Behind the electronics bay in a delivery robot's nose, a wall must keep wheel spray out; 20 are needed a year. Take as datum the front faces of two posts, 38 wide and centred 55 mm either side of the middle, and the tray's floor. The tray is 350 wide, and its back upstand, 330 wide and 40 high, lies against the posts. A crossmember's underside is 211 above the floor. A lidar arm, an inverted channel 136 wide, 36 deep and 3.04 thick, leaves the posts with its top at 142. The harness passes in two bought split seals for slots of 24 x 114, corner radius 6. Removable side covers lie against both edges, with M4 screws 12 mm behind the post faces, at heights 70 and 185.

The wall carries only seals and covers, so 1.52 mm steel sheet is enough, and steel can be welded to the posts. It is laser cut and folded to a shallow U, 350 wide and 211.3 high, whose top is level with the crossmember's underside. The legs run back 21 mm past the post faces and give the side covers a flange. Their 6 mm holes take M4 rivet nuts.

A notch of 330.6 x 40 lets the wall sit in one plane with the tray's upstand. The arm is already on the posts when the wall goes on, so a channel-shaped slot, 0.3 mm clear between the posts, slides over it. In front of the posts, 0.3 mm would leave no room for the welds between arm and posts: beads of about 3 mm would hold the wall off the post faces. So the slot is 4 mm clear of the arm from 38 to 72 mm either side of the middle, where the posts close it from behind. The seal slots are centred at 92 mm: they start at 80, clear of posts that end at 74 and of the arm's slot, which ends at 72. The wall is powder coated with the frame. The sheet alone wouldn't keep spray out: it stands in front of the crossmember, whose rounded lower edge leaves a gap of 1.2 mm along the wall's top, and the arm's slot is open by 0.3 mm between the posts and 4 mm in front of them. After coating, a bead of polyurethane sealant closes both, and the joint with the tray's upstand. It is laid from the front, before the electronics go in.

The model, in build123d:

```python
"""Firewall. The back of the nose's bay, slotted to slide over the lidar's arm. Its legs take the screws of the sides.
After coating, polyurethane sealant closes its joints with crossmember, arm and tray.
Forward is +y; the posts' front faces lie at y = 540.05, and the tray's floor at z = 320."""

from build123d import *

SKIN = [(90, 469, 470, 702, 172, 62), (150, 483, 487, 743, 188, 114), (205, 491, 496, 779, 194, 152), (265, 495, 501, 804, 197, 180),
        (335, 496, 503, 824, 197, 192), (395, 492, 503, 822, 197, 192), (437, 487, 502, 809, 194, 194), (467, 481, 499, 778, 188, 202),
        (496, 469, 496, 732, 180, 212), (521, 443, 492, 690, 174, 216), (543, 407, 481, 651, 162, 202), (559, 376, 448, 621, 136, 174),
        (569, 345, 362, 594, 70, 130)]
DECK_GAP = 0.4
FRAME_TOP = SKIN[-1][0] + DECK_GAP
TUBE = 38.1
RAIL_Z = FRAME_TOP - TUBE
END_Y = 521
FRAME_END = END_Y + TUBE / 2
TRAY_Z = 320
TRAY_HALF = 175
LIDAR_ARM = (136, 216, 36)
LIDAR_ARM_T = 3.04
LIDAR_ARM_Z = 462
WELD_X, WELD_GAP = 38, 4  # from here outward a post backs the arm's slot, which leaves room for the arm's welds
SPLASH_T = 1.52
TRAY_BACK = 40
FIREWALL_LEG, NOSE_SIDE_SCREWS = 21, {"tray": [(580, 333), (770, 333)], "firewall": [(528, 390), (528, 505)]}
SEAL_SLOT, SEAL_Z, SEAL_X = (24, 114), 462, {"nose": (-92, 92), "tail": (-140, 0, 140)}  # the harness passes the walls in split seals
THIN_R = 1.6
RIVET_HOLE = 6
LIP_HALF = 165
X, Y, Z = Vector(1, 0, 0), Vector(0, 1, 0), Vector(0, 0, 1)
CUT = Mode.SUBTRACT


def block(x, y, z, mode=Mode.ADD):
    """A box between the limits x, y and z."""
    with Locations((sum(x) / 2, sum(y) / 2, sum(z) / 2)):
        Box(*(abs(b - a) for a, b in (x, y, z)), mode=mode)


def rod(d, start, way, length, mode=Mode.ADD):
    add(Solid.make_cylinder(d / 2, length, Plane(start, z_dir=way)), mode=mode)


def hole(d, start, way, length):
    rod(d, start, way, length, CUT)


def folded(line, t, r):
    """The section of a bent sheet: one face follows the line, the metal lies to its left, and the bends have the inner radius r."""
    points = [Vector(*p) for p in line]
    ways = [(b - a).normalized() for a, b in zip(points, points[1:])]
    lefts = [Z.cross(w) for w in ways]
    other = [p + (a + b) * (t / (1 + a.dot(b))) for p, a, b in zip(points, lefts[:1] + lefts, lefts + lefts[-1:])]
    with BuildSketch() as section:
        add(Face(Wire.make_polygon(points + other[::-1])))
        for p, q, a, b in zip(points[1:], other[1:], ways, ways[1:]):
            outer, inner = (p, q) if a.cross(b).Z > 0 else (q, p)
            fillet(section.vertices().sort_by_distance(inner)[0], r)
            fillet(section.vertices().sort_by_distance(outer)[0], r + t)
    return section.sketch


def bay_openings(end):
    """In the wall across an end tray: the notch that sits on the tray's back, and the slots of the seals."""
    block((-LIP_HALF - 0.3, LIP_HALF + 0.3), (FRAME_END, FRAME_END + SPLASH_T), (TRAY_Z, TRAY_Z + TRAY_BACK), CUT)
    for x in SEAL_X[end]:
        extrude(Plane.XZ.offset(-FRAME_END) * Pos(x, SEAL_Z) * seal_outline(0), amount=-SPLASH_T, mode=CUT)


def seal_outline(margin):
    with BuildSketch() as outline:
        RectangleRounded(SEAL_SLOT[0] + 2 * margin, SEAL_SLOT[1] + 2 * margin, max(6 + margin, 1))
    return outline.sketch


face, leg, (width, _, depth) = FRAME_END + SPLASH_T, FRAME_END - FIREWALL_LEG, LIDAR_ARM
with BuildPart() as wall:
    extrude(Plane.XY.offset(TRAY_Z) * folded([(TRAY_HALF, leg), (TRAY_HALF, face), (-TRAY_HALF, face), (-TRAY_HALF, leg)], SPLASH_T, THIN_R), amount=RAIL_Z - TRAY_Z)
    bay_openings("nose")
    slot = [(width / 2 + 0.3, -depth - 0.3), (width / 2 + 0.3, 0.3), (-width / 2 - 0.3, 0.3), (-width / 2 - 0.3, -depth - 0.3)]
    extrude(Plane.XZ.offset(-FRAME_END) * Pos(0, LIDAR_ARM_Z) * folded(slot, LIDAR_ARM_T + 0.6, LIDAR_ARM_T - 0.3), amount=SPLASH_T, dir=Y, mode=CUT)
    for s in (-1, 1):
        for inner, drop in ((WELD_X, LIDAR_ARM_T), (width / 2 - LIDAR_ARM_T - WELD_GAP, depth)):  # round the arm's top, and round its side
            block((s * inner, s * (width / 2 + WELD_GAP)), (FRAME_END, face), (LIDAR_ARM_Z - drop - WELD_GAP, LIDAR_ARM_Z + WELD_GAP), CUT)
    for y, z in NOSE_SIDE_SCREWS["firewall"]:
        hole(RIVET_HOLE, (-TRAY_HALF, y, z), X, 2 * TRAY_HALF)

result = wall.part
```
